A cabinet's rear door is locked at top and bottom by two long rods that a central handle moves. Near its outer end each rod needs a guide on the door's sheet. Datum: the sheet's inner face and the handle's axis.

- Rod: 8 mm diameter, plated. Its axis passes 43.8 from the sheet, 903 from the handle's axis.
- It slides 24 mm and tilts to one side by up to 1.1 degrees.
- The frame catches the rod about 37 beyond the guide. A 200 N pull on the door puts about 105 N on each guide, away from the sheet.
- An upright stiffener stands 16 to one side of the rod's axis; the door's edge is 33 to the other.
- The sheet is 1.2 mm steel, solid here; nothing may show outside.
- Painted with the door. 60,000 a year.

The pull runs along the guide's height, so a plain upright tab with a foot is enough: an L of 2 mm DC01.

The upright is 55 high and 24 wide, which leaves 4 mm to the stiffener. Its hole is 8.6, with its centre 43.8 from the sheet. The 0.6 of play over a 2 mm thickness takes the rod's tilt and the paint. The free corners have 5 mm radii.

The foot is 22 long, points toward the handle and is welded to the sheet. With the weld about 12 mm from the upright, 105 N × 12 mm bends the foot's 24 × 2 section at the weld by about 80 MPa. That is why it is thicker than the door's own sheet.

A progressive die makes it at this volume. It is tumbled to take the burr off the hole, then welded in and coated with the door.

The model, in CadQuery:

```python
"""Rod guide.

z = 0 is the sheet's inner face, and -z points into the cabinet.
y = 0 is the upright's outer face, 903 from the handle's axis, which lies toward -y.
ROD_BACK is the rod's axis, measured from the sheet's outer face.
"""

import cadquery as cq

THIN = 1.2
DOOR_OUT = -28
ROD_D = 8
ROD_Y = 17
GUIDE_T = 2

ROD_BACK = DOOR_OUT - ROD_Y

guide = (
    cq.Workplane("YZ")
    .polyline([
        (0, ROD_BACK - 10),
        (0, 0),
        (-22, 0),
        (-22, -GUIDE_T),
        (-GUIDE_T, -GUIDE_T),
        (-GUIDE_T, ROD_BACK - 10),
    ])
    .close()
    .extrude(12, both=True)
)

# the bend
guide = guide.edges(cq.selectors.NearestToPointSelector((0, -GUIDE_T, -GUIDE_T))).fillet(GUIDE_T)
guide = guide.edges("|X and >Y and >Z").fillet(2 * GUIDE_T)

# the lower corners
guide = guide.faces("<Z").edges("|Y").fillet(5)

# the rod's hole
rod_hole = (
    cq.Workplane("XZ", origin=(0, 0, ROD_BACK + THIN))
    .circle((ROD_D + 0.6) / 2)
    .extrude(3, both=True)
)

result = guide.cut(rod_hole)
```
